The angle of our rotary platform must be readable by eye to 0.1°. A flat dial turns with the platform; this plate is the fixed scale beside it.

The dial is 208 mm across and 2 mm thick, with a tick 0.4 mm wide at each degree. It can sit up to 0.15 mm off centre.

The plate lies on an aluminium block whose flat top is level with the dial's underside. That top is 50 mm wide. It runs from an arc of 109.5 mm radius about the dial's axis out to a straight edge 130 mm from the axis, and has room for threads 5 mm deep. Zero lies on its middle line.

The plate carries no load, but stays on when the platform is baked at 150 °C. We make 60 platforms a year, with one plate each.

At the dial's edge 0.1° is only 104 × 0.1 × π / 180 = 0.18 mm, less than the width of a tick. The plate therefore carries a vernier.

It has 21 ticks, 0.95° apart. Each step falls 0.05° short of the dial's degree, so the pair of ticks that lines up resolves 0.05°. Ten steps to each side of zero cover a whole degree. The zero tick is the longest, every fifth is longer than the rest, and a dot marks each end.

The inner arc has a radius of 104.5 mm. If the dial sits 0.15 mm off centre, the 0.5 mm gap is still 0.35 mm, but the reading can shift by 0.08°. At 2 mm thick the plate lies level with the dial, which avoids parallax.

Four countersunk M2 screws sit near the outer edge, behind the scale. The sheet is engraved and cut in one laser program, so the ticks run true to the arc.

The model, in CadQuery:

```python
"""Vernier plate."""

from math import cos, radians, sin
import cadquery as cq

PLATE_SCREW_D = 2  # thread diameter
CLEAR = {2: 2.4, 2.5: 2.9, 3: 3.4, 4: 4.5, 8: 8.4}
SUNK_HEAD = 2.24  # ISO 10642, times the thread diameter
DIAL_D = 208
DIAL_T = 2
TICK_W, TICK_DEEP, DOT_D = 0.4, 0.3, 2.2
VERNIER_X, VERNIER_W, VERNIER_GAP = 130, 50, 0.5
VERNIER_R = DIAL_D / 2 + VERNIER_GAP
VERNIER_STEP, VERNIER_STEPS = 0.95, 10  # to each side of zero: it reads 0.05 degrees
VERNIER_TICK_L, VERNIER_FIVE_L, VERNIER_ZERO_L, VERNIER_DOT_R = 4.5, 9, 11, 117
PLATE_SCREW_IN, PLATE_SCREW_YS = 3.5, (-21.5, -15.5, 15.5, 21.5)


def polar(radius, angle):
    return radius * cos(radians(angle)), radius * sin(radians(angle))


def countersunk(screw_d):
    return {"diameter": CLEAR[screw_d], "cskDiameter": SUNK_HEAD * screw_d, "cskAngle": 90}


VERNIER_TICKS = {k * VERNIER_STEP: VERNIER_TICK_L if k % 5 else VERNIER_FIVE_L if k else VERNIER_ZERO_L for k in range(-VERNIER_STEPS, VERNIER_STEPS + 1)}
VERNIER_DOTS = [min(VERNIER_TICKS), max(VERNIER_TICKS)]


def vernier_outline(radius):
    """From the outer edge on x = 0 inward to a circle about the dial's axis."""
    return (
        cq.Sketch()
        .push([(-VERNIER_X / 2, 0)])
        .rect(VERNIER_X, VERNIER_W)
        .reset()
        .push([(-VERNIER_X, 0)])
        .circle(radius, mode="s")
        .reset()
    )


plate = (
    cq.Workplane("XY")
    .placeSketch(vernier_outline(VERNIER_R))
    .extrude(DIAL_T)
    .faces(">Z")
    .workplane(origin=(0, 0, DIAL_T))
    .pushPoints([(-PLATE_SCREW_IN, y) for y in PLATE_SCREW_YS])
    .cskHole(**countersunk(PLATE_SCREW_D))
)

dial_centre = (-VERNIER_X, 0, DIAL_T)
marks = (
    cq.Workplane("XY", origin=dial_centre)
    .pushPoints([polar(VERNIER_DOT_R, angle) for angle in VERNIER_DOTS])
    .circle(DOT_D / 2)
    .extrude(-TICK_DEEP)
)
for angle, length in VERNIER_TICKS.items():
    marks = marks.union(
        cq.Workplane("XY", origin=dial_centre)
        .polarArray(VERNIER_R, angle, 360, 1)
        .rect(2 * length, TICK_W)
        .extrude(-TICK_DEEP)
    )

result = plate.cut(marks)
```
